A toothed belt drives the hollow input of a robot's strain wave reducer, and wires pass through the middle. This is the pulley on the reducer. Datum: the input's end face, with distances counted outward.
- Input: 42 mm across, bore 29 mm to be kept open, six M3 threads on a 35.5 mm circle. The reducer's fixed housing begins 6 mm behind the face.
- Belt: HTD 5M, 9 mm wide, middle 1.5 mm outside the face. The motor's pulley has 36 teeth and two flanges; the ratio is 1 to 1.
- A guard stands 11.5 mm outside the face, and screw heads must clear it.
- 1.7 N m at peak, reversing; up to 4,800 rpm, dry.
- The belt goes on from the outer end.
- 200 a year.

A peak of 1.7 N m at a pitch radius of 28.6 mm is only 60 N in the belt, so aluminium is strong enough and keeps the fast side's inertia low. I turn the blank from 6061-T6 bar, drill it in a jig and mill the 36 grooves.

Space along the axis is short, so the pulley reaches back over the input. A recess of 42 mm, 5 mm deep, centres it and leaves 1 mm to the housing. Between recess and groove bottoms 4.9 mm of metal remain.

The web is 6.2 mm thick. With 3 mm screw heads on it, 2.3 mm stay free to the guard. The toothed width is 10 mm.

There is one flange, 61 mm across, on the reducer's side. The outer end stays open so that the belt slips on, and the motor pulley's two flanges keep it in line.

The model, in build123d:

```python
"""Reducer pulley."""

import math
from functools import cache
from types import SimpleNamespace as Sizes
from typing import NamedTuple
from build123d import *

CLEARANCE = {3: 3.4, 4: 4.5, 5: 5.5, 6: 6.6, 8: 9, 10: 11, 12: 13.5, 16: 18}
CAP_HEAD = {3: (5.5, 2.5), 4: (7, 3), 5: (8.5, 4), 6: (10, 5), 8: (13, 6), 10: (16, 8), 12: (18, 10), 16: (24, 14)}  # ISO 4762: head, key
LEAD = 0.5
PIN_LENGTH = {4: 8, 6: 14, 12: 24}  # dowels, by their diameter


class Holes(NamedTuple):
    """A pattern of like holes that enter the metal at a face."""

    face: Plane
    spots: list
    d: float
    depth: float
    pitch: float = 0  # tapped
    through: bool = True
    sink: tuple = ()  # counterbore: diameter, depth
    reamed: bool = False

    @property
    def core(self):
        """The drill's diameter."""
        return self.d - (self.pitch or self.reamed * (0.1 if self.d <= 6 else 0.15))

    @property
    def drilled(self):
        """Depth of the drill's full diameter."""
        return self.depth if self.through else self.depth + (2.5 * self.pitch or 0.6 * self.reamed)

    def seats(self, lift=0):
        """Where the screws' heads bear, so far above the face."""
        return [self.face.location * Pos(x, y, lift - (self.sink[1] if self.sink else 0)) for x, y in self.spots]


def plain(face, spots, m, depth, sunk=0):
    return Holes(face, spots, CLEARANCE[m], depth, sink=(math.floor(CAP_HEAD[m][0] + 1), sunk) if sunk else ())


def pinned(face, d, *spots):
    return Holes(face, list(spots), d, PIN_LENGTH[d] / 2 + 0.5, through=False, reamed=True)


def polar(r, angle):
    return r * math.cos(math.radians(angle)), r * math.sin(math.radians(angle))


def ring(pcd, count, start=0):
    return [polar(pcd / 2, start + 360 * k / count) for k in range(count)]


def facing(way, x=0, y=0, z=0):
    """The plane through a point that looks along an axis, such as "-Z"."""
    normal = Vector(*(int(way[0] + "1") * (way[1] == axis) for axis in "XYZ"))
    return Plane((x, y, z), (0, 1, 0) if way[1] == "X" else (1, 0, 0), normal)


SW25 = Sizes(od=115, flange=9, pcd=102, n=12, m=4, body=90, depth=27.5, out_z=21, in_z=-33.5, bore=29, shaft=35, out_d=76, out_pcd=57, out_m=4, pin_at=15, in_d=42, in_pcd=35.5, ratio=80)
SW17 = Sizes(od=84, flange=7, pcd=74, n=12, m=3, body=64, depth=28.5, out_z=20, in_z=-33.5, bore=8, shaft=18, out_d=54, out_pcd=40, out_m=3, pin_at=0, in_d=22, in_pcd=0, ratio=50)
SW25.out_spots, SW17.out_spots = ring(SW25.out_pcd, SW25.n), ring(SW17.out_pcd, 4, 30) + ring(SW17.out_pcd, 4, 60)
INPUT_SCREWS = 6
for unit in (SW25, SW17):
    unit.pin, unit.out_pin = pinned(facing("-Z"), 4, polar(unit.pcd / 2, 15)), pinned(Plane.XY.offset(unit.out_z), 4, polar(unit.out_pcd / 2, unit.pin_at))
BELT_PITCH = 5
PULLEY_TEETH = 36
PITCH_R = PULLEY_TEETH * BELT_PITCH / (2 * math.pi)
BELT_LAND = 0.57
PULLEY_R = round(PITCH_R - BELT_LAND, 2)
GROOVE, PULLEY_RIM = Sizes(depth=2.2, root=1.55, flank=10, tip=0.5), 61  # the HTD 5M groove: radii at root and tips, and the flare of its flanks
PULLEY_WEB, PULLEY_PILOT, PULLEY_FLANGE = 6.2, 5, 1.2
PULLEY_SECTION = [(SW25.bore / 2, 0), (SW25.in_d / 2, 0), (SW25.in_d / 2, -PULLEY_PILOT, -LEAD), (PULLEY_RIM / 2, -PULLEY_PILOT), (PULLEY_RIM / 2, PULLEY_FLANGE - PULLEY_PILOT),
                  (PULLEY_R, PULLEY_FLANGE - PULLEY_PILOT), (PULLEY_R, PULLEY_WEB), (SW25.bore / 2, PULLEY_WEB, -0.3)]
PULLEY_HOLES = plain(Plane.XY.offset(PULLEY_WEB), ring(SW25.in_pcd, INPUT_SCREWS), 3, PULLEY_WEB)


def broken(outline):
    """Corners (u, v), (u, v, radius) or (u, v, -chamfer), with each chamfer worked into two corners."""
    out = []
    for before, corner, after in zip(outline[-1:] + outline[:-1], outline, outline[1:] + outline[:1]):
        if len(corner) > 2 and corner[2] < 0:
            for other in (before, after):
                share = -corner[2] / math.dist(corner[:2], other[:2])
                out.append(tuple(a + (b - a) * share for a, b in zip(corner[:2], other[:2])))
        else:
            out.append(corner)
    return out


def profile(outline, plane=Plane.XY):
    """A sketch through corners, rounded or chamfered as they say."""
    outline = broken(outline)
    if sum(a[0] * b[1] - a[1] * b[0] for a, b in zip(outline, outline[1:] + outline[:1])) < 0:
        outline = outline[::-1]
    with BuildSketch(plane) as sketch:
        Polygon(*[corner[:2] for corner in outline], align=None)
        for u, v, radius in (corner for corner in outline if len(corner) > 2):
            fillet(sketch.vertices().sort_by_distance((u, v, 0))[0], radius)
    return sketch.sketch


def spin(outline, about=Plane.XY, mode=Mode.ADD):
    """Revolves a half section (r, z) about a plane's normal."""
    revolve(profile(outline, Plane(about.origin, about.x_dir, -about.y_dir)), Axis(about.origin, about.z_dir), mode=mode)


def drill(*patterns):
    for holes in patterns:
        r, core = holes.d / 2, holes.core / 2
        mouth = [(holes.sink[0] / 2, 0), (holes.sink[0] / 2, -holes.sink[1]), (r, -holes.sink[1])] if holes.sink else [(r, 0)]
        end = [(0, -holes.depth)] if holes.through else [(core, -holes.depth), (core, -holes.drilled), (0, -holes.drilled - core * math.tan(math.radians(20)))]
        with BuildPart(mode=Mode.PRIVATE) as tool:
            spin([(0, 0), *mouth, (r, -holes.depth), *end])
        add([tool.part.moved(holes.face.location * Pos(*spot)) for spot in holes.spots], mode=Mode.SUBTRACT)


def pulley_outline():
    """Three rounded corners to a groove: a tip, the point where its flanks would meet, and a tip."""
    flare = math.radians(GROOVE.flank)
    apex = PULLEY_R - GROOVE.depth + GROOVE.root - GROOVE.root / math.sin(flare)
    half = GROOVE.flank - math.degrees(math.asin(apex * math.sin(flare) / PULLEY_R))
    groove = [(PULLEY_R, -half, GROOVE.tip), (apex, 0, GROOVE.root), (PULLEY_R, half, GROOVE.tip)]
    return [(*polar(r, angle + 360 * k / PULLEY_TEETH), radius) for k in range(PULLEY_TEETH) for r, angle, radius in groove]


@cache
def pulley_teeth():
    root = PULLEY_R - GROOVE.depth
    with BuildSketch() as teeth:
        Polygon(*[corner[:2] for corner in pulley_outline()], align=None)
        fillet(teeth.vertices().filter_by(lambda corner: math.hypot(corner.X, corner.Y) > root), GROOVE.tip)
        fillet(teeth.vertices().filter_by(lambda corner: math.hypot(corner.X, corner.Y) < root), GROOVE.root)
    return teeth.sketch


def belt_grooves(z, width):
    teeth = pulley_teeth()
    with BuildSketch(Plane.XY.offset(z)) as grooves:
        Circle(PULLEY_RIM / 2 + 1)
        add(teeth, mode=Mode.SUBTRACT)
    extrude(grooves.sketch, amount=width, mode=Mode.SUBTRACT)


with BuildPart() as pulley:
    spin(PULLEY_SECTION)
    belt_grooves(PULLEY_FLANGE - PULLEY_PILOT, PULLEY_WEB + PULLEY_PILOT)
    drill(PULLEY_HOLES)

result = pulley.part
```
